Cap for the two big passive pivots of a robot arm, so 400 a year. It closes the grease space of both and, in one of them, holds the outer ring of a tapered roller bearing in place.

Take the eye's end face as datum. The eye has an 80 mm bore and six M6 threads, 15 mm deep, on a 92 mm circle; its face is about 104 mm across. The bearing's outer ring ends 6 mm below the face, and a 0.5 mm shim lies on it. Inside, a locknut of 70 mm diameter and the end of the pin turn relative to the eye. The pin's end stands 7 mm above the face.

Thrust from the bearing is up to 4 kN outward. The pivot swings all day in a dusty hall with occasional splashes, and dealers open it to reset the bearing.

A round part with a fitted spigot is turned from C45 bar and then drilled.

The spigot is 5.5 mm long. With the 0.5 mm shim it just fills the 6 mm above the bearing ring, so a thicker or thinner shim sets the bearing. It fits the 80 mm bore with 0.04 mm of play.

A recess of 72 mm clears the locknut by 1 mm all round. Its roof lies 8.5 mm above the eye's face, 1.5 mm over the pin's end. The flange is 12 mm thick, which leaves 3.5 mm of metal over the recess, and 104 mm across.

Six M6 screws share the 4 kN at about 670 N each. The outside is painted; the spigot and seat are masked.

The part in CadQuery (millimetres):

```python
"""Large cap."""

import cadquery as cq

CLEAR = {3: 3.4, 4: 4.5, 5: 5.5, 6: 6.6, 8: 9, 10: 11, 12: 13.5, 16: 17.5, 20: 22}
PLAY = 0.04
LARGE = dict(outer=80, nut=70, nut_h=11, cap=104, cap_t=12)
SCREW, CIRCLE = 6, 92
SPIGOT = 6
SHIM = 0.5


def cap_profile(outer, nut, nut_h, cap, cap_t):
    """A cap, z from the eye's face; its spigot holds the outer bearing's cup through a shim."""
    r, inner, rim, roof = (outer - PLAY) / 2, nut / 2 + 1, cap / 2, nut_h + 3.5 - SPIGOT
    return [
        (0, roof),
        (inner, roof),
        (inner, SHIM - SPIGOT),
        (r - 0.5, SHIM - SPIGOT),
        (r, SHIM + 0.5 - SPIGOT),
        (r, 0),
        (rim, 0),
        (rim, cap_t - 1),
        (rim - 1, cap_t),
        (0, cap_t),
    ]


profile = cap_profile(**LARGE)

result = (
    cq.Workplane("XZ")
    .polyline(profile)
    .close()
    .revolve(360, (0, 0), (0, 1))
    .faces(">Z")
    .workplane(origin=(0, 0, LARGE["cap_t"]))
    .polarArray(CIRCLE / 2, 0, 360, 6)
    .hole(CLEAR[SCREW])
)
```
